At the tip of a robot's wrist, a crossed roller bearing of 30 × 55 × 10 mm carries the tool flange, and this ring clamps its split outer race. Take the race's front face as zero, forward positive. The housing round it is 72 mm across and ends at −0.2 mm. Eight M3 screws on a 66 mm circle pass through to the wrist body behind. The turning tool flange grows to 50 mm diameter from +1 mm onwards, and tools need the space from +6 mm forward. Sudden moves tilt the bearing with up to 74 N m. The part is in sight and gets handled.

The ring has to press on the race before it meets the housing, and it does so because the housing stops 0.2 mm short. Its bore is limited by the tool flange turning inside it: 50.6 mm leaves a 0.3 mm gap all round and a land about 1.5 mm wide on the race.

Tilting with 74 N m pushes the race against the ring at its land, on a circle of about 52.8 mm, by up to 4 × 74 / (8 × 0.0528) ≈ 700 N a screw. The screws pull 6.6 mm outside the race's land, and with nothing under its rim the ring cones. At 400 N a screw its section of 10.7 × 3 mm carries 8 × 400 × 6.6 / 2π ≈ 3400 N mm, which is about 210 MPa. The rim has then tipped back by 3400 × 30.7 × 9.6 / (206,000 × 24) ≈ 0.2 mm and rests on the housing, and of any further pull the race gets only about 0.3. So the screws are tightened to 1.2 N m, or about 2 kN each: that holds the race with 400 + 0.3 × 1600 ≈ 880 N a screw, more than the 700 N. The further pull adds 480 × 6.6 / (22.5 × 3² / 6) ≈ 94 MPa between the screw holes. C45 yields at about 340 MPa and takes both together, and in a ring 3 mm thick the M3 heads end at +6 mm, just within the room.

It is a plain turned ring, 72 mm across to match the housing, with eight drilled 3.4 mm holes. Nickel plating keeps it from rusting under bare hands.

CAD program (FreeCAD, mm):

```python
"""Bearing retainer. z points forward from the wrist's centre; the race's front face, the brief's zero, is at z = 87.5."""

import math
import FreeCAD as App
import Part
from FreeCAD import Vector

CLEAR = {3: 3.4, 4: 4.5, 5: 5.5, 6: 6.6, 8: 9, 10: 11, 12: 13.5, 16: 18}  # ISO 273, medium
EDGE_BREAK = 0.3


def ring(circle, count, first=0):
    return [polar(circle / 2, first + 360 * k / count) for k in range(count)]


def polar(radius, angle):
    return radius * math.cos(math.radians(angle)), radius * math.sin(math.radians(angle))


TWIST_GEAR_WIDTH = 6.5
TWIST_GEAR_CUP = 21.4  # from the spline down to the output face
FLANGE_BEARING_WIDTH = 10
FRICTION_T = 0.1  # a diamond-coated shim under each flexspline, so that its screws hold the peak torque about three times
NOSE_D = 72
TWIST_SEAT_Y = 45.5
TWIST_SPLINE_Y = TWIST_SEAT_Y + TWIST_GEAR_WIDTH
TWIST_CUP_Y = TWIST_SPLINE_Y + TWIST_GEAR_CUP + FRICTION_T
FLANGE_BEARING_Y = TWIST_CUP_Y + 4
RETAINER_Y = FLANGE_BEARING_Y + FLANGE_BEARING_WIDTH
NOSE_BOLTS = ring(66, 8, 22.5)
RETAINER_T = 3
RETAINER_BORE = 50.6


def half_section(outside, bore, start, end):
    """Corners (radius, level) of a turned piece's outside and of its bore, with the edges broken."""
    ro, ri, b = outside / 2, bore / 2, EDGE_BREAK
    return [
        (ro - b, start), (ro, start + b), (ro, end - b), (ro - b, end),
        (ri + b, end), (ri, end - b), (ri, start + b), (ri + b, start),
    ]


corners = half_section(NOSE_D, RETAINER_BORE, RETAINER_Y, RETAINER_Y + RETAINER_T)
points = [Vector(r, 0, z) for r, z in corners]
profile = Part.Face(Part.makePolygon(points + points[:1]))
retainer = profile.revolve(Vector(0, 0, 0), Vector(0, 0, 1), 360)

holes = [
    Part.makeCylinder(CLEAR[3] / 2, RETAINER_T + 2, Vector(x, y, RETAINER_Y - 1))
    for x, y in NOSE_BOLTS
]
retainer = retainer.cut(holes)

result = retainer
Part.show(result)
```
